In a gravel bicycle's frame, this tube joins the lug round the cranks to the lug under the saddle. Heights are along its axis from the crank centre.

- The lugs end square to the axis at 115 and 285 mm. Their mouths will copy whatever section the tube has.
- The seatpost slides inside down to 200 mm. It is 27.2 mm wide and deep, with 13 mm corner radii in front and 7 mm behind.
- A bottle cage mounts in front on two M5 screws, at 132 and 196 mm.
- The rear tyre, 42 mm wide, passes 30 mm behind the axis at 182 mm. Leave at least 5 mm.
- Loads: 1,060 N along the axis and up to 210 Nm of fore-and-aft bending.
- The joined frame is hardened as a whole, then painted. It lives in rain and road salt.
- 10,000 a year.

The post sets the inside and the tyre limits the back, so the section follows the post. It is an eight-sided 6061 tube, 33 x 33 mm with a 2 mm wall. That leaves 0.9 mm beside the post's flats. The front facets are larger than the rear ones, 9 against 6 mm, because the post's front corners are rounder. Behind, 16.5 mm of tube leaves about 14 mm to the tyre.

The section is constant, so the tube is extruded and sawn square to 170 mm, ready for butt welds to the lugs.

The wall is too thin to tap, so two 7 mm holes take M5 rivet nuts. The upper nut also ends the post's travel: setting it folds a collar about 10 mm wide behind the wall, which would stop a plain post at about 201 mm, 1 mm short of the 200 mm it must reach. The holes must stay at the cage's heights, so the seatpost's designer is asked for a notch in the front of the post's foot, 12 mm wide and 3 mm high, to pass over the collar. With it the post comes down to about 198 mm. The post's section keeps it from turning, so the notch always meets the nut. A hole is the weakest section: 210 Nm and 1,060 N give about 160 MPa there, against 240 MPa for 6061 once the frame has been treated to T6.

The part in CadQuery (millimetres):

```python
"""Seat tube."""

import cadquery as cq

SEAT_TUBE = (33, 33, 9, 6, 6)
SEAT_WALL = 2
SEAT_ENDS = (115, 285)
BOSS_PITCH, BOSS_HOLE = 64, 7  # bottle and bag screws M5 in rivet nuts


def mirrored(half):
    return half + [(-x, y) for x, y in half[::-1]]


def facets(w, h, low, high, wall=0):
    """The eight-sided section of the frame's tubes; with a wall, its hollow."""
    a, b = w / 2 - wall, h / 2 - wall
    low, high = [cut - 0.6 * wall for cut in (low, high)]
    return mirrored([(a - low, -b), (a, low - b), (a, b - high), (a - high, b)])


def straight_tube(size, wall, low, high):
    *section, r = size
    plane = cq.Workplane("XY", origin=(0, 0, low))
    outer = plane.polyline(facets(*section)).close().extrude(high - low).edges("|Z").fillet(r)
    hollow = (
        plane.polyline(facets(*section, wall=wall)).close()
        .extrude(high - low)
        .edges("|Z").fillet(r - wall)
    )
    return outer.cut(hollow)


SEAT_BOSSES = [(0, z) for z in (132, 132 + BOSS_PITCH)]

boss_holes = (
    cq.Workplane("XZ", origin=(0, -SEAT_TUBE[1] / 2, 0))
    .pushPoints(SEAT_BOSSES)
    .circle(BOSS_HOLE / 2)
    .extrude(5, both=True)
)

result = straight_tube(SEAT_TUBE, SEAT_WALL, *SEAT_ENDS).cut(boss_holes)
```
